Two plastic compound gears in a ride-on car's drive each turn on a fixed pin, and one design must serve both places. Heights in mm from the pin's foot.

- Base, PP: blind 5.0 sockets from 0 up to 8.8 in one place and 14.4 in the other. The pin must stay put here.
- Cover, PP: blind sockets, 4.8 at their end at 47.4, slipped on last. They begin at about 26.7 and 42.6.
- Gear one: bore 5.1, straight from 17.5 to 25.
- Gear two: bore 4.9, straight from 35.6 to 41.6, widening downward to 5.1 at 25.
- Worst load, on gear two's pin for seconds: 392 N at 33.5 and 128 N at 19.4.
- Gear speeds up to 1,670 rpm, greased.
- 600,000 a year.

Two bores of different size on one design of pin call for a step. The pin is 4.9 mm up to height 25 and 4.7 mm above it, which gives both gears 0.2 mm of play on their straight lands. The step also lies where the second gear's tapered bore is 5.1 mm, so it supports that gear a second time.

For strength, put both loads at the middle of the 33 mm between the deeper socket's rim and the pin's top: 520 x 33 / 4 / 10.2 mm³ = 421 MPa. C45 carries this once hardened, and the hard, ground journals resist wear.

At 600,000 a year the blank is cut from wire and pointed on a header, with little waste. An 8 mm knurled foot, drawn at 5.1 mm, presses into the 5.0 mm socket. Chamfers of 0.5 mm lead both ends in. The pin is 47 mm long and stops 0.4 mm short of the cover's socket floor.

The model, in CadQuery:

```python
"""Gear pin. A hardened pin: its foot is knurled into the base, and its journals are ground.

The pin is drawn with its foot at z = 0. FIRST_WHEEL_Z, SECOND_WHEEL_Z, FIRST_TOP and PIN_Z count from the back of the base's floor, 4 mm above the foot.
"""

import cadquery as cq

END_FLOAT, LEVEL_GAP = 0.6, 1  # of each gear, and between two wheels
FIRST_WHEEL_Z, FIRST_WHEEL_W = 3.4, 6
SECOND_WHEEL_Z, SECOND_WHEEL_W = FIRST_WHEEL_Z + FIRST_WHEEL_W + LEVEL_GAP, 10
FIRST_TOP = SECOND_WHEEL_Z + SECOND_WHEEL_W + END_FLOAT  # end of the first gear's pinion
PIN_D, PIN_L, PIN_Z = 5, 47, -4  # sockets for the gear pins; length of a pin, and the height of its foot
PIN_PLAY, PIN_PRESS, PIN_CHAMFER = 0.1, 0.1, 0.5  # a pin's play in a socket, and the foot's press in the base
PIN_LOW_D, PIN_HIGH_D = PIN_D - PIN_PLAY, 4.7  # its two journals; the step lies level with the first gear's end
KNURL_L = 8  # straight knurl on the foot; its crests stand 0.3 over the socket and are drawn plain


def pin_journals():
    """The ground outline of a gear pin, from its knurl to its top chamfer."""
    low, high, step = PIN_LOW_D / 2, PIN_HIGH_D / 2, FIRST_TOP - PIN_Z
    return [((PIN_D + PIN_PRESS) / 2, KNURL_L), (low, KNURL_L + PIN_CHAMFER), (low, step - PIN_CHAMFER), (high, step), (high, PIN_L - PIN_CHAMFER)]


foot, tip = (PIN_D + PIN_PRESS) / 2, PIN_HIGH_D / 2 - PIN_CHAMFER
pin = (
    cq.Workplane("XZ")
    .polyline([(0, 0), (foot - PIN_CHAMFER, 0), (foot, PIN_CHAMFER), *pin_journals(), (tip, PIN_L), (0, PIN_L)])
    .close()
    .revolve(360, (0, 0, 0), (0, 1, 0))
)

result = pin
```
